- One pole of a robot's 48 V charging port. A sprung dock contact presses on its face many times a day.
- Datum: front face of a 6 mm plastic plate, with 4.5 mm holes 24 mm apart for the two poles.
- The port's opening in the cover is 48 × 18; the cover's outside is about 13 mm in front of the plate.
- Behind the plate: a crimped M4 ring lug, 0.8 mm thick. Its clamping must not loosen if the plastic creeps.
- Current: up to 10 A, set by a fuse.
- Dusty indoor air.
- 1,000 pieces a year.

Ten amperes, a wiping face and a thread suit a stud turned from free-cutting brass. Nickel plating keeps the face from tarnishing.

The head is 12 mm across and 5 mm high. That gives the dock a generous target, leaves 12 mm of air between the poles, and keeps the face about 8 mm inside the cover.

The shank is M4. One nut draws the head against the plate, and the lug sits between that nut and a second, so no plastic lies in the electrical clamp. Plate, two 3.2 mm nuts and lug add up to 13.2 mm, hence a 14 mm shank. A relief 2 mm wide and 2.9 mm across under the head lets the thread run out and the head seat flat. Its 6.6 mm² carries 10 A at 1.5 A/mm².

The model, in build123d:

```python
"""Charge contact."""

from build123d import *

CONTACT_STEPS = (-14, (4, 0), (12, 5))


def half_section(*points, plane=Plane.XZ):
    """A closed outline of (radius, height) points, to be revolved."""
    with BuildSketch(plane) as section:
        Polygon(*points, align=None)
    return section.sketch


def stepped(steps, edge=0.5, inside=False):
    """The (radius, z) outline of a stepped shaft or bore, with a lead-in on every edge that stands out."""
    z, *rest = steps
    way, points = (1 if inside else -1), []
    for k, (d, end) in enumerate(rest):
        drops = [way * (rest[j][0] - d) / 2 if 0 <= j < len(rest) else 9 for j in (k - 1, k + 1)]
        first, last = (min(edge, 0.5 * drop) if drop > 0 else 0 for drop in drops)
        points += [(d / 2 + way * first, z), (d / 2, z + first)] if first else [(d / 2, z)]
        points += [(d / 2, end - last), (d / 2 + way * last, end)] if last else [(d / 2, end)]
        z = end
    return points


def turned(steps, bore=None, edge=0.5):
    """Half section of a turned piece; the bore is one diameter or steps of its own."""
    low, high = steps[0], steps[-1][1]
    if isinstance(bore, (int, float)):
        bore = (low, (bore, high))
    return half_section(*stepped(steps, edge), *(stepped(bore, edge, True)[::-1] if bore else [(0, high), (0, low)]))


def tube(outer, inner, low, high, edge=0):
    with BuildPart() as ring:
        revolve(turned((low, (outer, high)), inner, edge), Axis.Z)
    return ring.part


CONTACT_RELIEF = (2.9, -2, 2)  # diameter, start, width

with BuildPart() as stud:
    revolve(turned(CONTACT_STEPS), Axis.Z)
    add(tube(6, CONTACT_RELIEF[0], CONTACT_RELIEF[1], 0), mode=Mode.SUBTRACT)

result = stud.part
```
